The hollow motor shaft of a robot's arm joint; it turns the gear's wave generator. Datum: the joint face between gear and housing, z toward the gear.

- Wave generator: bore 19 mm with one flat 8.74 mm from the axis, z = 3 to 7.
- Hardened seal sleeve, bore 19, z = -1.5 to 3.
- Ball bearings 20 × 27 × 4, at z = -5.5 to -1.5 and -23 to -19. Their inner rings end at 23.2 mm diameter.
- Magnet ring: bore 30, z = -16 to -6. The stator round it is 36 mm inside.
- Encoder ring: bore 19, pushed on from behind; its stop is the shaft's end at z = -26.6.
- A slowly turning steel tube of 14 mm runs through the middle and is guided at the rear end by a bush 14 × 16 × 5.
- 0.4 N m at most, 4,800 rpm. Low inertia helps.
- 200 a year.

Everything here sits on one axis, so I turn the shaft; the flat for the wave generator is milled afterwards. With 0.4 N m to carry, strength hardly matters and low inertia does, which speaks for 7075 aluminium. It would wear under a seal's lip, but the lip runs on the steel sleeve.

The shaft is 33.3 mm long. Its ends are 18.96 mm for the bonded parts, and the journals 20.01 mm for a light press. Shoulders of 22 mm stop the bearings' inner rings without touching the outer ones. In the middle it swells to 29.96 mm for the magnet ring, which is bonded on against a rim 1.5 mm wide and 32 across; that passes the stator by 2 mm.

The bore of 15 mm clears the tube by 0.5 mm a side. Only the last 5 mm open to 16, for the bush. The wall there is still about 1.5 mm.

The model, in CadQuery:

```python
"""Small rotor shaft. Here z = 0 is the gear's output face, 28 mm above the brief's datum: add 28 to get the brief's z."""

import cadquery as cq

LEAD_IN = 0.4
PLAY = 0.04


class SMALL:
    length = 28
    stator_w = 16
    rotor_in = 30
    rotor_w = 10
    rim_h = 7


TUBE_BUSH_D = 16
TUBE_BUSH_W = 5
SHAFT_BORE, SHAFT_END, SHAFT_FLAT, SHAFT_SHOULDER, SHAFT_KEY = 15, 19, 8.7, 22, 3.7
BEARING_BORE = 20
BEARING_W = 4
REAR_WALL = 5
NONIUS_GAP = 1.4


def turned(*corners):
    """The half section (radius, z) of a round piece; a third number chamfers that corner."""
    points = []
    for k, (r, z, *edge) in enumerate(corners):
        here = cq.Vector(r, z)
        neighbours = (corners[k - 1], corners[(k + 1) % len(corners)])
        points += [here + (cq.Vector(n[0], n[1]) - here).normalized() * edge[0] for n in neighbours] if edge else [here]
    return [(p.x, p.y) for p in points]


def wall_z(d):
    """The floor of the motor's room."""
    return -d.length - 3.5 - d.stator_w


def board_z(d):
    return wall_z(d) - REAR_WALL - d.rim_h


def rotor_z(d):
    """The front face of the magnet ring."""
    return -d.length - 3 - (d.stator_w - d.rotor_w) / 2


def shaft_end_z(d):
    return board_z(d) + NONIUS_GAP + 3.5


d = SMALL

nose, collar, rear, end = 3 - d.length + SHAFT_KEY, -d.length - 1.5 - BEARING_W, wall_z(d) + 0.5, shaft_end_z(d)
a, b, seat = min(rotor_z(d), collar - 1), rotor_z(d) - d.rotor_w, d.rotor_in / 2 - PLAY / 2
journal, stub = (BEARING_BORE + 0.01) / 2, SHAFT_END / 2 - PLAY / 2  # journals m5

profile = turned(
    (SHAFT_BORE / 2, nose), (stub, nose, LEAD_IN), (stub, collar + BEARING_W),
    (journal, collar + BEARING_W, 0.2), (journal, collar), (SHAFT_SHOULDER / 2, collar), (SHAFT_SHOULDER / 2, a),
    (seat, a, LEAD_IN), (seat, b), (seat + 1, b), (seat + 1, b - 1.5),
    (SHAFT_SHOULDER / 2, b - 1.5), (SHAFT_SHOULDER / 2, rear), (journal, rear),
    (journal, rear - REAR_WALL, 0.2), (stub, rear - REAR_WALL), (stub, end, LEAD_IN),
    (TUBE_BUSH_D / 2, end, 0.2), (TUBE_BUSH_D / 2, end + TUBE_BUSH_W), (SHAFT_BORE / 2, end + TUBE_BUSH_W),
)
shaft = cq.Workplane("XZ").polyline(profile).close().revolve(360, (0, 0, 0), (0, 1, 0))

flat = (
    cq.Workplane("XY", origin=(SHAFT_FLAT, 0, nose - SHAFT_KEY))
    .box(12 - SHAFT_FLAT, 24, SHAFT_KEY, centered=(False, True, False))
)

result = shaft.cut(flat)
```
